Four of these pillars hold the two ends of a quadcopter's battery deck above its lower plate. The faces they join are 36 mm apart. An M3 screw enters from each end: 6 mm deep from below, and 5 or 7 mm deep from above.

The two front pillars also pass through a 5.5 mm hole in the foot of a camera bracket, and locate it. Shorter pillars near the middle of the deck take most of the battery's weight. In a hard landing the deck bends, and each of these then sees at most about 45 N of pull and 10 N sideways. They stand in the open air. 24,000 are needed a year.

A 5 mm round bar passes through the bracket's 5.5 mm hole and locates it to a quarter of a millimetre. Turned from 6061-T6, it is strong enough: even as a free cantilever, 10 N at 36 mm gives 360 / 10.7 = 34 MPa over the tapped section.

The length is 36 mm between faced ends, since it sets the deck's height. Each end has its own blind M3 hole, threaded 9 mm deep for screws that enter 7 mm at most, and drilled to 10.5 mm to give the tap room. That leaves over 13 mm of solid bar in the middle and avoids tapping the whole length.

Both holes have a 3.3 mm mouth to lead the screw in. The outer edges are chamfered 0.2 mm, and the piece is anodised.

The model, in FreeCAD:

```python
"""Long standoff."""

import math
import FreeCAD as App
import Part
from FreeCAD import Vector

BEAM_T, PLATE_T = 8, 4
BRACE_T = 6
LEG_L = 27
FOOT_H = 9
TAP_DRILL, TAP_MOUTH, TAP_DEPTH, DRILL_DEPTH = 2.5, 3.3, 9, 10.5  # the blind M3 hole in each end
EDGE = 0.2
STANDOFF_D, SHORT_STANDOFF = 5, 24
BRACE_Z = FOOT_H + LEG_L
ARM_Z = BRACE_Z + BRACE_T
CLAMP_Z = ARM_Z + BEAM_T
BAY_Z = CLAMP_Z + PLATE_T
DECK_Z = BAY_Z + SHORT_STANDOFF
LONG_STANDOFF = DECK_Z - ARM_Z


def tapped_hole():
    """A blind M3 hole down from z = 0: mouth, thread, the rest of the tap drill, and its point."""
    point = TAP_DRILL / 2 / math.tan(math.radians(59))
    mouth = TAP_MOUTH / 2 - 1.5
    return Part.makeCone(1.5, TAP_MOUTH / 2, mouth, Vector(0, 0, -mouth)).multiFuse([
        Part.makeCylinder(1.5, TAP_DEPTH - mouth, Vector(0, 0, -TAP_DEPTH)),
        Part.makeCylinder(TAP_DRILL / 2, DRILL_DEPTH - TAP_DEPTH, Vector(0, 0, -DRILL_DEPTH)),
        Part.makeCone(0, TAP_DRILL / 2, point, Vector(0, 0, -DRILL_DEPTH - point)),
    ])


length = LONG_STANDOFF

hole = tapped_hole()
part = Part.makeCylinder(STANDOFF_D / 2, length)
part = part.makeChamfer(EDGE, [e for e in part.Edges if isinstance(e.Curve, Part.Circle)])
part = part.cut(hole.translated(Vector(0, 0, length)))
part = part.cut(hole.rotated(Vector(0, 0, 0), Vector(1, 0, 0), 180))

result = part
Part.show(result)
```
